- One end bearing of a sprung lid hinge, which also holds the fixed end of the torsion spring and lets the fitter wind it. 4,000 a year.
- Datum: the end face of the hinge barrel, with which the sleeve's outer face is flush.
- Barrel: 25 mm bore. An M5 lock screw enters radially 6 mm in.
- Shaft: 9.95 mm, turning through 85°. It steps up to 15 mm at 24.2 mm in.
- Spring: 3.2 mm wire, coils 16.8 mm inside when free, starting 18.4 mm in. Its leg runs parallel to the axis at radius 9.9 mm and reaches to 7 mm from the datum. Its far leg bears on the side of a 5 mm pin through the shaft, which lies parallel to the lock screw when the lid is shut.
- Wound, seen from the spring, the screw stands 74° clockwise from the leg.
- With the lid shut the spring, of 13 coils, is wound up by 120° and gives 2.4 N·m, so its leg pushes sideways with 240 N. Its fixed end must not rub on the turning shaft.
- Greased, closed in, thousands of openings a year.

A greased bearing for a slow stainless shaft suits brass. C360 turns and drills cleanly, and body, spigot and bore come from one set-up, so they run true.

The body is 24.9 mm across and 12 mm long, with a 10 mm bore. Behind it a spigot, 15 mm across and 12 mm long, reaches into the spring and carries its first coil and a half. The 240 N from the leg thus ends on a part that stands still. The spigot stops 0.2 mm short of the shaft's step.

Two 3.5 mm holes go right through the body at radius 9.9 mm. One takes the spring's leg from inside. From outside, a pin spanner in both turns the sleeve and winds the spring until the lock screw drops into its 5.1 mm hole, 4.6 mm deep. The screw then holds 2.4 N·m at 12.4 mm, about 194 N.

There is one lock hole, so the winding can't be adjusted.

The part in OpenSCAD (millimetres):

```openscad
// Spring sleeve. A bearing, whose spigot carries the first coils. One hole takes the spring's leg; a pin spanner in both winds the spring until the lock screw enters.

$fn = 96;

BORE_D = 25;
JOURNAL_D = 10;
ARBOR_D = 15;
PLAY = 0.05;
SLEEVE_L = 12;
SPIGOT_L = 12;
PIN_D = 5;
LEG_HOLE_D = 3.5;
LEG_HOLE_R = 9.9;
LOCK_D = 5.1;
LOCK_DEPTH = 4.6;
WIRE_D = 3.2;
COIL_R = 10;
LEG_BEND_R = 6.4;
LEG_TUCK = 41;
CHAMFER = 0.3;
eps = 0.01;

// Where the lock screw enters a sleeve that lies so many degrees turned in the barrel.
module lock_hole(turn) {
    rotate([0, 0, 270 - turn])
        translate([BORE_D / 2 - PLAY, 0, SLEEVE_L / 2])
            rotate([0, 90, 0])
                children();
}

module pocket() {
    r = LOCK_D / 2;
    rotate_extrude()
        polygon([[0, eps], [r, eps], [r, -LOCK_DEPTH], [0, -LOCK_DEPTH - 0.6 * r]]);
}

module sleeve_body(turn, spigot) {
    sleeve_r = BORE_D / 2 - PLAY;
    arbor_r = ARBOR_D / 2;
    journal_r = JOURNAL_D / 2;
    top = SLEEVE_L + spigot;
    difference() {
        rotate_extrude()
            polygon([
                [journal_r, 0],
                [sleeve_r, 0],
                [sleeve_r, SLEEVE_L - CHAMFER],
                [sleeve_r - CHAMFER, SLEEVE_L],
                [arbor_r, SLEEVE_L],
                [arbor_r, top - CHAMFER],
                [arbor_r - CHAMFER, top],
                [journal_r + CHAMFER, top],
                [journal_r, top - CHAMFER]
            ]);
        lock_hole(turn) pocket();
    }
}

// Where the spring's far leg stands, seen along the axis with the coil's end on +x: after a tuck inward and a bend. The leg in the sleeve mirrors it.
function leg_tip() = [
    COIL_R - LEG_BEND_R + LEG_BEND_R * (cos(LEG_TUCK) - sin(LEG_TUCK)),
    LEG_BEND_R * (sin(LEG_TUCK) + cos(LEG_TUCK))
];

LEG_X = leg_tip()[0];
LEG_Y = leg_tip()[1];
LEG_ANGLE = atan2(LEG_Y, LEG_X);
SPRING_ANGLE = 90 + asin((PIN_D + WIRE_D) / 2 / LEG_HOLE_R) - LEG_ANGLE;
SPRING_TURN = SPRING_ANGLE - LEG_ANGLE - (LEG_HOLE_D - WIRE_D) / 2 / LEG_HOLE_R * 180 / PI;

difference() {
    sleeve_body(SPRING_TURN, SPIGOT_L);
    for (x = [LEG_HOLE_R, -LEG_HOLE_R])
        translate([x, 0, -eps])
            cylinder(d = LEG_HOLE_D, h = SLEEVE_L + 2 * eps);
}
```
